Both ends of a toothed belt have to be fixed under a slider, butted together, so that the belt drags the slider to and fro. Datum: the slider's flat underside.
- The belt is 25 mm wide with a 5 mm pitch. Its teeth point down, 2 mm deep and 2.8 mm wide at the root; without them it is 1.7 mm thick.
- Peak pull is 1,300 N, either way, several times a minute.
- The slider is 8 mm thick and 46 mm wide here. M4 countersunk screws come down through it on a 40 × 35 mm pattern.
- Two inductive end switches pass below, their tops 13 mm under the datum. They must sense this part at up to 4 mm. The switch positions assume a target 60 mm long.
- Oil and fine scale.
- 60 a year.

The belt's teeth should carry the pull, not friction on its back. So the clamp is a toothed plate: twelve grooves at 5 mm pitch, six for each end of the belt. At 1,300 N that is 217 N a tooth.

Each groove is 3 mm wide and 2.2 mm deep, a little more than the tooth, so the belt's back is squeezed flat against the slider. The grooves have round ends and are 28 mm long overall, so a 3 mm cutter makes each in one pass and a 25 mm belt lies inside.

I mill it from S235, 60 × 43 × 10 mm. Steel gives the switches their full range, which aluminium would not. With 1.7 mm of belt above it, its lower face runs 1.3 mm over them. The M4 threads go right through at the corners, 2 mm clear of the grooves, and the screws need no nuts.

Two dowels pass the pull on to the slider. The plate hangs 1.7 mm below it with only belt between, so without them the pull would reach it by friction on the belt's back, which oil can spoil, or by bending the four screws. At 325 N each, over some 7.5 mm between head and thread, that is about 400 MPa to and fro, and an M4 thread won't last at that. The dowels are hardened, 4 × 16 mm, one on each side midway between the screws, 35 mm apart. They are pressed into N7 holes until flush with the plate's lower face, and reach 4.3 mm into the slider. Each takes 650 N: 52 MPa in shear, 38 MPa on the slider's hole and, at worst, about 400 MPa in bending, which a hardened pin without a thread stands.

I ask the slider's designer for two 4 mm H7 holes to match, right through. The m6 dowels are a light drive fit there, and the 16 mm screws draw them in. Play would leave the pull to the screws, which give only about 0.01 mm under it. For a new belt, a punch from above frees the plate.

The model, in CadQuery:

```python
"""Belt clamp. Its grooves take the belt's teeth, the screws press the belt's back onto the slider, and two dowels carry the pull.
The origin is the middle of its grooved top, 1.7 mm under the slider's underside; x runs along the belt."""

import cadquery as cq

BELT_PITCH = 5
BELT_TOOTH = (2, 2.8, 1.8)
REACH_BELT_W = 25
BELT_CLAMP, BELT_CLAMP_BOLTS = (60, 43, 10), (40, 35)
BELT_CLAMP_DOWEL = 4

clamp = (
    cq.Workplane("XY")
    .workplane(offset=-BELT_CLAMP[2])
    .box(*BELT_CLAMP, centered=(True, True, False))
    .faces(">Z")
    .workplane(origin=(0, 0, 0))
    .rarray(BELT_PITCH, 1, BELT_CLAMP[0] // BELT_PITCH, 1)
    .slot2D(REACH_BELT_W + 3, 3, 90)
    .cutBlind(-BELT_TOOTH[0] - 0.2)
    .faces(">Z")
    .workplane(origin=(0, 0, 0))
    .rarray(*BELT_CLAMP_BOLTS, 2, 2)
    .hole(4)  # the room of the M4 threads
    .faces(">Z")
    .workplane(origin=(0, 0, 0))
    .rarray(1, BELT_CLAMP_BOLTS[1], 1, 2)  # reamed N7; the dowels are pressed in flush with the lower face
    .hole(BELT_CLAMP_DOWEL)
)

result = clamp
```
